The tail of a towed underwater body sits well behind its frame. Please design the member that carries it. Quantity: one a year.

Positions are x along the hull's axis, forward positive. Two 8 mm steel cross frames can hold it, at x = -590 and -118.5; a lighter plate steadies it at -1200. The tail's sleeve runs from x = -1750 to -1280 and has a 50 mm long bush in each end, bored 76.4. Two upright M10 bolts cross the sleeve at x = -1352 and -1398 and must pass through your part.

The tail weighs 21 kg, centred near x = -1600. Snatches reach 5 g, so it pulls with 1.03 kN across the axis. The hull floods and drains on each tow, and no water may stay trapped. Hands reach the aft end.

A cantilever that may be loaded from any side, and must drain, suggests an open round tube. The bushes set its outside at 76 mm; I take a 4 mm wall in stainless steel 316, to weld into the steel frames.

Ignoring the plate at x = -1200, the moment at the aft frame is 1.03 kN × 1.006 m plus 0.24 kN·m from the tube's own weight, 1.27 kN·m. On 15,480 mm³ that is 82 MPa. The two frames, 471.5 mm apart, take it as a couple.

The tube is 1,648 mm long, from x = -1748 to -100, so it passes through both frames and ends 2 mm inside the sleeve. It is stock tube cut to length, with two 10.5 mm cross holes drilled in a jig. Stock of this size is nominally 76.1 mm, and at a usual tolerance of 0.75% it may measure 76.7 mm, which won't enter the 76.4 mm bushes. So the tube must be gauged along its length before it is cut, and ground to 76 mm wherever it is over 76.2 mm; that takes at most 0.35 mm off the wall, and lifts the 82 MPa to 89 MPa. Both ends stay open to flood and drain, and their rims are broken 0.5 mm inside and outside for the hands.

The part in CadQuery (millimetres):

```python
"""Boom. It is welded into two frames, which take the tail's moment as a couple; it floods and drains by its open ends.

Here x = 0 is its aft end, which lies at x = -1748 on the hull; x points forward, and z up."""

import cadquery as cq

CROSS_BOLTS_X = (-1352, -1398)
BOOM_D = 76
BOOM_WALL = 4
BOOM_X = (-1748, -100)
RIM_BREAK = 0.5  # on both rims, inside and outside; hands reach the aft one
CROSS_BUSH = (10.5, 14, 6, 22, 3)


def chamfered_tube(d, wall, length):
    """Along x, with both rims broken inside and outside."""
    return (
        cq.Workplane("YZ")
        .circle(d / 2)
        .circle(d / 2 - wall)
        .extrude(length)
        .faces("<X or >X")
        .edges()
        .chamfer(RIM_BREAK)
    )


def cross_holes(start, d):
    return (
        cq.Workplane("XY")
        .pushPoints([(x - start, 0) for x in CROSS_BOLTS_X])
        .circle(CROSS_BUSH[0] / 2)
        .extrude(d, both=True)
    )


BOOM_L = BOOM_X[1] - BOOM_X[0]

result = chamfered_tube(BOOM_D, BOOM_WALL, BOOM_L).cut(cross_holes(BOOM_X[0], BOOM_D))
```
